- This panel closes one gap in the side of a drone's electronics bay, and carries a lamp or a small radar.
- Above and below: two flat plates, 60 mm apart. The lower one is 4 mm thick. It may be cut to locate the panel, but nothing may stand out underneath.
- Left and right: the flat sides of two arm roots, whose edges are rounded to 3 mm and which spread outward at 45° to each other. They are 151.3 mm apart at 261 mm from the bay's centre, and 153.8 mm apart at 264 mm.
- The panel's outer face lies at 264 mm.
- Lamp or radar: 90 g at most, on an M12 stud 12 mm long, in the middle of the panel, with a nut inside.
- The upper plate goes on after the panels.
- Rain and hosing; 600 a year.

The panel carries almost nothing; it must find its place and seal. Flat 5052, 3 mm thick, is cut by laser in one pass, then tumbled and anodised.

Two tabs, 20 mm wide and 90 mm apart, drop into slots in the lower plate. They place the panel's foot, but don't hold it upright: in slots of 20.4 x 3.4 mm it can lean outward by 10°, and a radar's weight tips it that way. Tape holds it upright until the sealant has set. The tabs are 2.5 mm long in a 4 mm plate, so the underside stays flat. The slots go right through the plate, so the 1.5 mm under each tab is filled with sealant, flush with the underside. The panel's foot stands on the bare plate, and a bead is then run along the corner between them; under the foot, it would lift the panel against the upper plate.

The panel is 151 mm wide against 151.3 mm at its inner face. The roots spread outward, so the gap opens to 1.4 mm a side at the outer face and forms a groove for a bead of sealant. The bead also fills the wider openings at the panel's four corners, where the roots' edges are rounded. The height is 59.9 mm, which leaves 0.1 mm for sealant under the upper plate.

The hole is 12.4 mm for the M12 stud. It leaves 9 mm of thread inside for the nut. Sealant under the lamp or radar closes the 0.2 mm round the stud.

CAD program (build123d, mm):

```python
"""Side panel. y runs up from midway between the plates, and z outward from the inner face, which lies 261 mm from the bay's centre."""

from build123d import *

BODY_H = 60
PANEL_T = 3
PANEL_L = 151
TAB_L = 20
TAB_AT = 45
TAB_H = 2.5
SEALANT = 0.1
FITTING_D = 12
CUT = Mode.SUBTRACT
hole = FITTING_D + 0.4

with BuildPart() as part:
    with BuildSketch():
        with Locations((0, -SEALANT / 2)):
            Rectangle(PANEL_L, BODY_H - SEALANT)
        with Locations((-TAB_AT, -BODY_H / 2), (TAB_AT, -BODY_H / 2)):
            Rectangle(TAB_L, 2 * TAB_H)
        Circle(hole / 2, mode=CUT)
    extrude(amount=PANEL_T)

result = part.part
```
